Raise a 1.5 kg lidar above a boat's foredeck so that it looks over the antenna dome behind it. 40 a year, in sun and spray.

Datum: the deck, on the lidar's axis, x aft. The dome's top is 92 mm up. The lidar's window begins 30 mm above this part's top, and its cap ends 114 mm above the top. Someone will knock the cap with 200 N from any side. Below the deck two frames cross, at x -32 to -27 and 27 to 32, and should take the load directly.

A foot block, 53.5 x 73.5 mm (x by y) and 16 mm high, is bolted to the deck and goes inside. A similar plug under the lidar goes 22 mm into the top. Both are held by M5 screws from astern at y ±16, 8 mm above the deck and 12 mm below the top. The foot is also glued in, and this part's lower end is glued to the deck; the plug isn't, as the lidar must come off again. Spray that gets in must drain.

Two blocks of the same outline, one at each end, call for a standard rectangular tube: 60 x 80 x 3 mm aluminium 6063-T6, sawn to length and painted. Its 54 x 74 mm bore takes the blocks with 0.5 mm of play. Its front and after walls stand on the two frames, so a knock doesn't have to bend the deck.

At 74 mm high it puts the window's lower edge at 104 mm, 12 mm above the dome. A taller one would lengthen the lever. The cap's top is then 188 mm up, and 200 N gives 38 N m. As a beam the tube sees only about 3 MPa at the lower screw holes, and the glue round the foot holds the front wall down when the knock comes from ahead.

The weak spot is the upper joint. There a knock from ahead turns the plug with 200 N x 114 mm = 23 N m, and the two screws, 12 mm down, can pull on the 3 mm after wall with up to 1.9 kN, until the plug has taken up its play and bears on the front wall too. The 3 MPa doesn't cover this: push the first lidar's cap aft with 200 N, and if the wall stays bent, close the play with a shim in front of the plug.

Four 5.5 mm holes go through the after wall only, at heights of 8 and 62 mm, which allows every screw to be reached from one side. A 3 mm weep hole sits level with the foot's top, so water drains instead of standing there.

The part in build123d (millimetres):

```python
"""Pedestal."""

from build123d import *

CLEAR = {3: 3.4, 4: 4.5, 5: 5.5, 6: 6.6}
POST_L, POST_W, POST_WALL, POST_R, POST_H = 60, 80, 3, 6, 74
POST_FOOT_T = 16
POST_SCREW_Y, POST_SCREW_Z = (-16, 16), (POST_FOOT_T / 2, POST_H - 12)  # through the after wall into the foot and the lidar's plug
WEEP_D, WEEP_Z = 3, POST_FOOT_T + 1.5
BOTTOM = (Align.CENTER, Align.CENTER, Align.MIN)


def axial_holes(x0, x1, d, places):
    """Cuts holes along X at the given y, z into the part that is being built."""
    with BuildPart() as holes:
        with Locations(Plane.YZ.offset(x0)), Locations(*places):
            Cylinder(d / 2, x1 - x0, align=BOTTOM)
    add(holes.part, mode=Mode.SUBTRACT)


with BuildPart() as post:
    with BuildSketch():
        RectangleRounded(POST_L, POST_W, POST_R)
        RectangleRounded(POST_L - 2 * POST_WALL, POST_W - 2 * POST_WALL, POST_R - POST_WALL, mode=Mode.SUBTRACT)
    extrude(amount=POST_H)
    axial_holes(0, POST_L / 2, CLEAR[5], [(y, z) for y in POST_SCREW_Y for z in POST_SCREW_Z])
    axial_holes(0, POST_L / 2, WEEP_D, [(0, WEEP_Z)])

result = post.part
```
